A laser scanner looks out through a slot 32 mm high between two decks of a mobile robot. Behind the slot, a wall has to hide the inside on each side of the scanner without blocking its view.

Datum: centre of the vehicle, x right, y forward. The scanner's axis is at x 0, y 272, its head 90 across, and it must see at least 20 degrees behind straight sideways. On the right, M6 threads in the lower deck are at (84, 204) and (216, 158). Hexagon pillars 30 long screw into them and carry the upper deck. The side wall ends at x 255, y 155, and yours should close up to it with only a few millimetres' gap. The left side is the mirror image.

Nothing loads it. It must not reflect the laser. 800 a year for both sides together.

The pillars are 30 long and the slot is 32 high, so the missing 2 mm is the wall's own foot, clamped under them. That settles the sheet: 2 mm 5052, laser-cut and bent once into an angle, with no screws of its own.

The line through the two threads runs back at 19 degrees, and the wall follows it 12 mm in front. At 214 long it ends at x 255, y 157.5, which from the scanner is atan(114.5/255) = 24 degrees behind sideways, so the view is clear.

It stands 31.5 high, half a millimetre short of the upper deck, so it never props the deck off its pillars. At both ends the foot is cut back 4 mm and clipped at a slant, so it doesn't run into the next wall's foot at the corner. Holes and clips are symmetrical, so one part serves left and right. Matt black powder coat keeps reflections down; a glossy one would mirror the rays that graze the wall.

CAD program (FreeCAD, mm):

```python
"""Slot front. x runs along the wall from its middle, y = 0 is its outer face and z = 0 the underside of its foot.
On the vehicle's right this origin stands at x 153.8, y 192.3, turned 19 degrees clockwise seen from above."""

import FreeCAD as App
import Part
from FreeCAD import Vector

SLOT_H = 32
CLEAR = {3: 3.4, 4: 4.5, 5: 5.5, 6: 6.6, 8: 9, 10: 11}
BEND_R = {2: 2, 3: 4, 4: 4, 6: 6}  # inside radius by sheet thickness


def both(x, y):
    return [(x, y), (-x, y)]


SLOT_WALL_T = 2
SLOT_FLANGE = 20
PILLAR_IN = 12
FRONT_WALL_L = 214
FRONT_PILLARS = (-70, 70)


def folded(t, start, corner, end):
    """Section of a sheet with one square bend, whose middle line runs through the corners."""
    u = (start - corner).normalize()
    v = (end - corner).normalize()
    diagonal = (u + v).normalize()
    inner = BEND_R[t]
    outer = inner + t
    centre = corner + (u + v) * (inner + t / 2)
    edges = [
        Part.LineSegment(start - v * (t / 2), centre - v * outer),
        Part.Arc(centre - v * outer, centre - diagonal * outer, centre - u * outer),
        Part.LineSegment(centre - u * outer, end - u * (t / 2)),
        Part.LineSegment(end - u * (t / 2), end + u * (t / 2)),
        Part.LineSegment(end + u * (t / 2), centre - u * inner),
        Part.Arc(centre - u * inner, centre - diagonal * inner, centre - v * inner),
        Part.LineSegment(centre - v * inner, start + v * (t / 2)),
        Part.LineSegment(start + v * (t / 2), start - v * (t / 2)),
    ]
    return Part.Face(Part.Wire([e.toShape() for e in edges]))


length = FRONT_WALL_L
pillars = FRONT_PILLARS

t = SLOT_WALL_T
x0 = -length / 2
section = folded(t, Vector(x0, -t / 2, SLOT_H - 0.5), Vector(x0, -t / 2, t / 2), Vector(x0, -SLOT_FLANGE, t / 2))
wall = section.extrude(Vector(length, 0, 0))

corners = [
    Vector(length / 2 - 4, -2 * t, 0),
    Vector(length / 2 - 18, -SLOT_FLANGE, 0),
    Vector(length / 2 - 4, -SLOT_FLANGE, 0),
]
wedge = Part.Face(Part.makePolygon(corners + corners[:1])).extrude(Vector(0, 0, t))
wall = wall.cut(wedge)
wall = wall.cut(wedge.mirror(Vector(0, 0, 0), Vector(1, 0, 0)))
for x in pillars:
    wall = wall.cut(Part.makeCylinder(CLEAR[6] / 2, t, Vector(x, -PILLAR_IN, 0)))
for x, y in both(length / 2, 0):
    wall = wall.cut(Part.makeBox(8, 2 * SLOT_FLANGE, 2 * t, Vector(x - 4, y - SLOT_FLANGE, 0)))  # lets two walls meet

result = wall.removeSplitter()
Part.show(result)
```
